A robot's cable harness, 25 to 35 mm thick, is tied to posts along its way. One design of post must serve every place.

- Seats: reamed 16 mm holes in cast iron and aluminium. Some are blind, and the post goes 20 mm in, or 18 to 28 mm round its rim where the face slopes. Others go through the wall of a hollow arm, up to 28 mm thick; there the post is put in from outside, ends flush and reaches inward.
- The harness is tied 100 or 144 mm from the seated end.
- Ties are up to 12 mm wide and must not slide along.
- Pull of the harness in fast moves: up to 100 N across the post.
- It must stay put under vibration without further parts.
- Needed: 1,600 a year.

This is a plain round piece in quantity, so it is turned from free-cutting bar and blackened. It is 160 mm long.

The first 45 mm are 16.05 mm across and press into the reamed hole, which covers the thickest wall. Beyond that the pin drops to 15.5. In the hollow arms the free end goes through the hole first, and so slides in before the press fit bites.

Two grooves, 12 wide and 11 across, sit at 100 and 144 mm and keep the ties in place. With 100 N at the outer groove, the weakest section is the near edge of the inner one: 100 N × 50 mm on an 11 mm section gives 38 MPa. Both ends have a 1 mm chamfer, for driving in and for the cables' sake.

The model, in CadQuery:

```python
"""Cable pin."""

import cadquery as cq

PRESS = 0.05

CABLE_PIN_D, CABLE_PIN_L, TIE_GROOVES, TIE_GROOVE_D, TIE_GROOVE_W = 16, 160, (100, 144), 11, 12  # the harness is tied into their grooves
CABLE_PIN = [(0, 0), ((CABLE_PIN_D + PRESS) / 2, 0), ((CABLE_PIN_D + PRESS) / 2, 45), (7.75, 47), (7.75, CABLE_PIN_L), (0, CABLE_PIN_L)]

pin = (
    cq.Workplane("XZ")
    .polyline(CABLE_PIN)
    .close()
    .revolve(360, (0, 0, 0), (0, 1, 0))
    .faces("<Z or >Z")
    .edges()
    .chamfer(1)
)
for z in TIE_GROOVES:
    groove = (
        cq.Workplane("XY", origin=(0, 0, z - TIE_GROOVE_W / 2))
        .circle((CABLE_PIN_D + 1) / 2)
        .circle(TIE_GROOVE_D / 2)
        .extrude(TIE_GROOVE_W)
    )
    pin = pin.cut(groove)

result = pin
```
